Please design the closing piece for the lower end of a leg's motor; the leg's whole force, 112 kN either way, passes through it. Datum is the motor housing's end face: 250 mm square with cut corners, bore 216 mm, four M16 on a 260 mm circle at 45°.

On the motor side it carries a brake on six M8 (180 mm circle, from 30°), with its back 4 mm inside the datum, and a ball bearing 80 × 18 mm, level with the datum, that a wave washer in 3 mm of room behind it must be able to push along. A 79.9 mm spigot on the brake, 3.5 mm long, centres the brake in the bearing's seat. The brake has two release holes on the same circle at 0° and 180°, to be reached from outside, and a cable at 245°, 92 mm out.

Outside, an encoder's flange sits 31 mm from the datum, on two M4, 44 mm apart, with the shaft's 12 mm end running through to it. Round it comes a cap with an 88 mm spigot and six M10 on 106 mm, which leads to the joint. Stay within 40 mm of the datum. Yearly need: 240.

Force enters on a 106 mm circle and leaves on one of 260 mm, so this is a thick plate in bending. At 35 mm, 112 kN × 77 mm over (π × 106 − 60) × 35² / 6 gives about 155 MPa, which S355 bears.

Nearly every feature is round and must share one axis, so it is turned from bar, and then milled square to match the motor. A 4 mm spigot of 215.8 mm centres it in the housing.

The bearing's seat is ground to 80.03 mm, loose enough for the outer ring to slide under its washer. It is 25 mm deep from the spigot's face, and a 10 mm web under it carries the encoder. An 88 mm recess takes the cap's spigot.

Six 9 mm holes let the brake be screwed from outside. Two M16 × 1.5 threads over its release holes can be plugged, and an M10 thread takes the cable's gland.

The part in CadQuery (millimetres):

```python
"""End bell. The datum, the motor housing's end face, is z = 225, and the motor lies toward +z."""

import math
import cadquery as cq

TAIL_PLAY = 0.03
SPIGOT_PLAY = 0.2
MOTOR_W, MOTOR_SIDE, MOTOR_PCD, BLANK_D = 250, 160, 260, 300
BELL_Z = 190
MOTOR_Z = 225
MOTOR_TOP = 680
PILOT = 4
ENCODER_PCD = 44
CAP_SPIGOT = 88
TAIL_CAP_PCD = 106
TAIL_RING = 80
TAIL_W = 18
WAVE_ROOM = 3
BRAKE_PCD = 180
MOTOR_BORE = 216
TAIL_SEAT = TAIL_RING + TAIL_PLAY
PORT_THREAD = 16
CLEAR = {3: 3.4, 4: 4.5, 5: 5.5, 6: 6.6, 8: 9, 10: 11, 12: 13.5, 16: 17.5, 20: 22, 24: 26}
PITCH = {3: 0.5, 4: 0.7, 5: 0.8, 6: 1, 8: 1.25, 10: 1.5, 12: 1.75, 16: 2, 20: 2.5, 24: 3}

BRAKE_Z, ENCODER_Z, TAIL_FLOOR = MOTOR_Z + PILOT, BELL_Z + PILOT, MOTOR_Z - TAIL_W - WAVE_ROOM
CAP_R, SPIGOT_R, SEAT_R, BORE_R = CAP_SPIGOT / 2, (MOTOR_BORE - SPIGOT_PLAY) / 2, TAIL_SEAT / 2, (ENCODER_PCD - 14) / 2
BELL_PROFILE = [
    (CAP_R, BELL_Z + 1),
    (CAP_R + 1, BELL_Z),
    (BLANK_D / 2, BELL_Z),
    (BLANK_D / 2, MOTOR_Z),
    (SPIGOT_R, MOTOR_Z),
    (SPIGOT_R, BRAKE_Z - 1),
    (SPIGOT_R - 1, BRAKE_Z),
    (SEAT_R + 1, BRAKE_Z),
    (SEAT_R, BRAKE_Z - 1),
    (SEAT_R, TAIL_FLOOR),
    (BORE_R, TAIL_FLOOR),
    (BORE_R, ENCODER_Z),
    (CAP_R, ENCODER_Z),
]
BRAKE_GLAND = (92 * math.cos(math.radians(245)), 92 * math.sin(math.radians(245)))
THROUGH = BRAKE_Z - BELL_Z

# A square with its corners cut off
motor_outline = (
    cq.Workplane("XY")
    .box(MOTOR_W, MOTOR_W, MOTOR_TOP, centered=(True, True, False))
    .edges("|Z")
    .chamfer((MOTOR_W - MOTOR_SIDE) / 2)
)

bell = (
    cq.Workplane("XZ")
    .polyline(BELL_PROFILE)
    .close()
    .revolve(360, (0, 0), (0, 1))
    .intersect(motor_outline)
)

# Blind tapped holes; the tap drill runs three pitches further.
bell = (
    bell.copyWorkplane(cq.Workplane("XY", origin=(0, 0, BELL_Z)))
    .polarArray(TAIL_CAP_PCD / 2, 0, 360, 6)
    .circle(10 / 2)
    .cutBlind(22)
    .polarArray(TAIL_CAP_PCD / 2, 0, 360, 6)
    .circle((10 - PITCH[10]) / 2)
    .cutBlind(22 + 3 * PITCH[10])
)

bell = (
    bell.polarArray(ENCODER_PCD / 2, 0, 360, 2)
    .circle(4 / 2)
    .cutBlind(TAIL_FLOOR - BELL_Z)
    .polarArray(MOTOR_PCD / 2, 45, 360, 4)
    .circle(CLEAR[16] / 2)
    .cutBlind(THROUGH)
    .polarArray(BRAKE_PCD / 2, 30, 360, 6)
    .circle(CLEAR[8] / 2)
    .cutBlind(THROUGH)
)

bell = (
    bell.pushPoints([BRAKE_GLAND])
    .circle(10 / 2)
    .cutBlind(12)
    .pushPoints([BRAKE_GLAND])
    .circle((10 - PITCH[10]) / 2)
    .cutBlind(THROUGH)
)

# two M10 screws through these plugged holes ease a dead brake off by hand, the motor's leads shorted
bell = bell.polarArray(BRAKE_PCD / 2, 0, 360, 2).circle(PORT_THREAD / 2).cutBlind(THROUGH)

result = bell
```
